In a power-off brake this plate is pushed by six springs, 1,225 N in all, against a friction disc lined from 72 to 100 mm across, and pulled back 0.2 mm by a magnet whose poles span 52 to 78 and 100 to 124 mm. Disc and pole face are 6 mm apart. About the common axis, the springs press on a 112 mm circle from 30° at 60° steps; three fixed 9 mm posts on that circle at 0, 120 and 240° must take its 21 Nm; a 12 mm lead tube stands at radius 58, -15°, and a bearing of 52 mm has to pass through the middle during assembly. The disc's hub turns there: its teeth, 60 mm across, reach 1 mm past the disc into the plate, and its 46 mm collar runs on right through. Yearly need: 3,000.

The plate has to carry flux, bear springs and rub on a lining. C45 does all three acceptably: softer iron would pull better but wear sooner. It is laser-cut, then ground on both faces to 5.8 mm, because its thickness sets the 0.2 mm stroke.

It is 124 mm across to cover the outer pole, and its 62 mm bore passes the bearing with 5 mm all round. The hub sets that bore: its teeth turn inside with at least 1 mm all round, so a bore cut straight through can't be closed in to cover more of the inner pole. Three slots, 9.5 mm wide and open at the rim, slide on the posts with 0.25 mm a side. The posts share 21 / 0.056 = 375 N, a light load for a 5.8 mm edge.

A round notch clears the lead tube by 1 mm. Slots and notch all stop outside radius 50, so the ring that meets the lining is unbroken. The corners at the rim are rounded 0.8 mm.

The part in CadQuery (millimetres):

```python
"""Armature."""

from math import cos, hypot, radians, sin
import cadquery as cq

LEAD_ANGLE = -15
BRAKE_D = 124
BRAKE_PCD = 112
ARMATURE_T = 5.8
BRAKE_BORE = 62
SPACER_D = 9
GUIDE_D = 12
CHANNEL_R = 58
BRAKE_ANGLE = LEAD_ANGLE + 15  # the lead channel lies between a spacer and a spring


def polar(r, angle):
    return r * cos(radians(angle)), r * sin(radians(angle))


def circle_of(d, count, first=0):
    return [polar(d / 2, first + 360 * k / count) for k in range(count)]


CHANNEL_AT = polar(CHANNEL_R, LEAD_ANGLE)
SPACER_HOLES = circle_of(BRAKE_PCD, 3, BRAKE_ANGLE)


def on_rim(edge):
    center = edge.Center()
    return abs(hypot(center.x, center.y) - BRAKE_D / 2) < 0.01


armature = (
    cq.Workplane("XY")
    .circle(BRAKE_D / 2)
    .circle(BRAKE_BORE / 2)
    .extrude(ARMATURE_T)
    .polarArray(BRAKE_PCD / 2 + 5, BRAKE_ANGLE, 360, len(SPACER_HOLES))
    .slot2D(10 + SPACER_D + 0.5, SPACER_D + 0.5)
    .cutBlind(ARMATURE_T)
    .pushPoints([CHANNEL_AT])
    .circle(GUIDE_D / 2 + 1)
    .cutBlind(ARMATURE_T)
    .edges("|Z")
    .filter(on_rim)
    .fillet(0.8)
)

result = armature
```
